The stem carries torque from an air actuator down to a valve's floating ball, and must never blow out. Heights are from the pipe's axis. The ball's slot is 12 mm wide with its floor at 49 mm. The body has a 34 mm pocket, open from inside, with its roof at 65 mm under which a 2 mm thrust washer lies. A 24.1 mm bore follows up to 75 mm and needs an O-ring. Packing for a 24 mm shaft fills 75 to 84 mm; gland, disc springs and an M24 x 1.5 nut reach 106.9 mm. The actuator's 17 mm square socket runs from 112 to 129 mm.

Turning takes 61 Nm, but a stalled actuator gives 129 Nm. Pressure is 69 bar cold, with steam at 175 °C. The seats and packing are PTFE, so two press-in spring plungers, 4 x 5 mm, must earth the ball and stem to the body. We need 5,000 a year.

Torque sets the material and the collar sets the order of assembly. The weakest section is the 16.9 mm square: a stall of 129 Nm gives 129,000 / (0.208 x 16.9³) = 128 MPa of shear, or 222 MPa equivalent. Strain-hardened 316 bar of 450 MPa bears that and resists the line's contents. The stem is turned, then its flats are milled.

Pressure pushes it outward with 6.9 MPa x 452 mm² = 3.1 kN. A 33.7 mm collar under the thrust washer holds it, and cannot pass the 24.1 mm bore, so the stem goes in from inside.

The tang below is 11.9 mm thick, free to slide in the ball's slot, and ends 0.5 mm above its floor. The O-ring's groove sits at 72.5 mm, within the plain bore. One plunger hole faces down from the tang onto the ball. The other faces sideways at 68 mm, onto the body's bore.

The part in CadQuery (millimetres):

```python
"""Stem."""

from math import radians, tan
import cadquery as cq

POINT = 140  # drill point
GROOVE_W = 2.5
GROOVE_H = 1.6
SQUARE = 17
SQUARE_D = 22
STEM_D, STEM_TOP, COLLAR_D, COLLAR_Z, TANG_T, SLOT_Z = 24, 127, 33.7, 59.5, 12, 49
THRUST_Z = 63
STEM_SEAL_Z = 72.5
PLUNGER_X, PLUNGER_Z, PLUNGER_D, PLUNGER_L, PLUNGER_OUT = 8, 68, 4, 5, 0.5  # pressed in by half their stroke
PACK_Z = 75
PACK_T = 3
GLAND_H = 6
DISC_H = 2.45
STEM_NUT_H = 12
PLUNGER_HOLE = PLUNGER_L + PLUNGER_OUT
STEM_AF = SQUARE - 0.1
TANG_AF = TANG_T - 0.1
STEM_GROOVE = (STEM_D / 2 - GROOVE_H + 0.05, STEM_SEAL_Z - GROOVE_W / 2, GROOVE_W)  # root radius, start, width
GLAND_Z = PACK_Z + 3 * PACK_T
STEM_NUT_Z = GLAND_Z + GLAND_H + 2 * DISC_H
SQUARE_Z = STEM_NUT_Z + STEM_NUT_H


def level(z):
    return cq.Workplane("XY", origin=(0, 0, z))


def turned(points):
    """Revolves (radius, place along the axis) points."""
    return cq.Workplane("XZ").polyline(points).close().revolve(360, (0, 0), (0, 1))


def groove(root_r, start, width):
    return level(start).circle(root_r + 4).circle(root_r).extrude(width)


def flats(z, height, x=50, y=50):
    return level(z).circle(40).rect(x, y).extrude(height)


def drilled(d, depth):
    """A hole that ends in a drill's point."""
    r = d / 2
    return turned([(0, 0), (r, 0), (r, depth), (0, depth + r / tan(radians(POINT / 2)))])


STEM_PROFILE = [(SQUARE_D / 2 - 1, STEM_TOP), (SQUARE_D / 2, STEM_TOP - 1), (SQUARE_D / 2, SQUARE_Z), (STEM_D / 2, SQUARE_Z - 1),
                (STEM_D / 2, THRUST_Z), (COLLAR_D / 2, THRUST_Z), (COLLAR_D / 2, SLOT_Z + 0.5)]

plunger_hole = drilled(PLUNGER_D - 0.15, PLUNGER_HOLE + 0.6).union(
    cq.Workplane("XY").circle(PLUNGER_D / 2).extrude(PLUNGER_HOLE)
)

result = (
    turned([(0, STEM_TOP), *STEM_PROFILE, (0, SLOT_Z + 0.5)])
    .cut(groove(*STEM_GROOVE))
    .cut(flats(SQUARE_Z, STEM_TOP - SQUARE_Z, STEM_AF, STEM_AF))
    .cut(flats(SLOT_Z, COLLAR_Z - SLOT_Z, y=TANG_AF))
    .cut(plunger_hole.translate((PLUNGER_X, 0, SLOT_Z)))
    .cut(plunger_hole.rotate((0, 0, 0), (1, 0, 0), -90).translate((0, -STEM_D / 2, PLUNGER_Z)))
)
```
